Shields a motor's ring-shaped connection board from brake dust and leads its wires past the brake to their sockets. Datum: motor axis, the board's top face (z = 0), and the wire way's centre line (0°); angles run anticlockwise as seen from the brake.

- Board: Ø70.4, bore 43.8; solder pins at radius 23.1 stand 0.5 mm above it, and varnish coats its joints. Three pegs, 3 mm wide, at radius 33.8 to 34.8 and −155°, −65°, +85°, rise 1.4 mm.
- Phase wires rise at radius 32.4, at −5.1° and 7.3° to each side of that. A sensor stem, Ø2.2 with reinforced insulation, passes at radius 31.2, +10°; it must be kept apart from the 230 V phases.
- Brake: starts at z 2.26, ends at 29.4. Its way is 19.2 mm wide, with its floor 27.5 mm from the axis and R1.2 corners; the housing wall is at radius 34.6.
- Sockets to carry, mouths at z 34: phases 10 × 4 × 12 mm, sensor 4.45 × 3.2 × 8 mm.
- A Ø35 hub turns in the middle. At assembly the Ø43 rotor passes through.
- 12,000 a year, above 100 °C.

The cover insulates 230 V in the heat, so it is moulded in PBT-GF30 V0, in a mould that parts at the face on the board.

The ring copies the board's outline and is notched for the same pegs, so it can only go on one way. It is 1.5 mm high in all: 0.6 mm of hollow clears the 0.5 mm pins, under a 0.9 mm roof. That leaves 0.76 mm to the brake. Its outer rim rests on the board. The hollow is open at the bore, and a window lies open over the phase wires' joints, so some dust can still get in; there the joints rely on their varnish.

The duct stands on the ring as one piece. It is 18.3 mm wide and starts 27.9 mm from the axis, so it clears the way's floor by 0.4 mm; its R1 corners follow the way's. Two grooves, open outward, take phase wires and sensor, with a rib of about 1 mm between them. The hollow runs on under the rib and leaves 0.6 mm open above the board; there the stem's own insulation keeps the sensor apart from the phases. Open grooves draw straight from the mould and let both sockets be glued in at the end. The duct stops at z 31, so the sockets' mouths stand 3 mm clear of it.

The part in build123d (millimetres):

```python
"""Board cover. It keeps the brake and its dust off the board. Its duct leads the phase wires and, behind a rib, the sensor past the brake, and carries their sockets.

z = 0 is the board's top face. The wire way's centre line, 0° in the brief, lies at 260° from +X.
STACK_Z, BOARD_Z and DUCT_END count from the motor's flange face, from which the board's top face is 79.94 away."""

from math import radians, tan
from build123d import *

BOND = 0.01  # varnish between two sheets of the stator's stack, which carries the board; the stack's height holds within 0.2
STACK_Z, SHEET, SHEETS = 28.5, 0.35, 119
STACK = (SHEET + BOND) * SHEETS
STACK_END = STACK_Z + STACK
SLOTS = 12
YOKE = 33.7
SLOT_ANGLE = 360 / SLOTS
FIRST_TOOTH = 90 + SLOT_ANGLE / 2
STACK_DOWEL_TEETH = (3, 11)
BOBBIN_DRAFT = 0.5
RIM_H = 7.6
PEG_TEETH = (0, 3, 8)
PEG_W = 3
PEG_PLAY = 0.1
BOARD_D, BOARD_BORE, BOARD_T = 70.4, 43.8, 1
BOARD_Z = STACK_END + RIM_H
PHASE_WINDOW_R = 33.5
SHIELD_GAP, SHIELD_T, SHIELD_RIM_R = 0.6, 0.9, 32.4  # the board's cover
DUCT_W, DUCT_Y, DUCT_END, DUCT_CORNER = 18.3, (27.9, 32.3), 111, 1  # its corners follow those of the brake's wire way
PHASE_LINK = (3, 3, 4, 12)
SENSOR_LINK = (1.25, 2, 3.2, 8)
SOCKET_Y = 29.1
PHASE_X = 2.9
BRAKE_TURN = -10  # the brake's wire way and the duct stand turned by so much from -Y
UP = (Align.CENTER, Align.CENTER, Align.MIN)


def slope(angle):
    return tan(radians(angle))


def link_width(link):
    pitch, ways, thickness, _ = link
    return (ways - 1) * pitch + thickness


TOOTH_ANGLES = [FIRST_TOOTH + SLOT_ANGLE * k for k in range(SLOTS)]
STACK_DOWEL_ANGLES, PEG_ANGLES = ([TOOTH_ANGLES[k] for k in teeth] for teeth in (STACK_DOWEL_TEETH, PEG_TEETH))
DUCT_TURN = BRAKE_TURN + 180
SENSOR_AT = ((SOCKET_Y + SENSOR_LINK[2] / 2) * slope(BRAKE_TURN), SOCKET_Y + SENSOR_LINK[2] / 2)


def board_outline():
    """The ring of the board and its cover, notched for the bobbin's pegs."""
    with BuildSketch() as outline:
        Circle(BOARD_D / 2)
        Circle(BOARD_BORE / 2, mode=Mode.SUBTRACT)
        for angle in PEG_ANGLES:
            with PolarLocations(YOKE - 0.4, 1, angle):
                RectangleRounded(PEG_W, PEG_W + 2 * PEG_PLAY, 0.5, align=(Align.MIN, Align.CENTER), mode=Mode.SUBTRACT)
    return outline.sketch


top = SHIELD_GAP + SHIELD_T
tall = DUCT_END - BOARD_Z - BOARD_T - top
lean = 0.6 * tall * slope(BOBBIN_DRAFT)
with BuildSketch(mode=Mode.PRIVATE) as grooves:
    for x, link in ((PHASE_X, PHASE_LINK), (SENSOR_AT[0], SENSOR_LINK)):
        with Locations((x, SOCKET_Y + lean)):
            Rectangle(link_width(link) - 2 * lean, DUCT_Y[1] - SOCKET_Y, align=(Align.CENTER, Align.MIN))
with BuildPart() as cover:
    extrude(board_outline(), top)
    Cylinder(SHIELD_RIM_R, SHIELD_GAP, align=UP, mode=Mode.SUBTRACT)
    with BuildSketch(Plane.XY.rotated((0, 0, DUCT_TURN))):  # the window over the phase wires' pads
        with Locations((PHASE_X, SOCKET_Y + lean)):
            Rectangle(link_width(PHASE_LINK) - 2 * lean, BOARD_D / 2, align=(Align.CENTER, Align.MIN))
        Circle(PHASE_WINDOW_R, mode=Mode.INTERSECT)
        add(grooves.sketch)
    extrude(amount=top, mode=Mode.SUBTRACT)
    with BuildSketch(Plane.XY.offset(top).rotated((0, 0, DUCT_TURN))) as duct:
        with Locations((0, DUCT_Y[0])):
            Rectangle(DUCT_W, DUCT_Y[1] - DUCT_Y[0], align=(Align.CENTER, Align.MIN))
        fillet(duct.vertices().group_by(Axis.Y)[0], DUCT_CORNER)
        add(grooves.sketch, mode=Mode.SUBTRACT)
    extrude(amount=tall, taper=BOBBIN_DRAFT)

result = cover.part
```
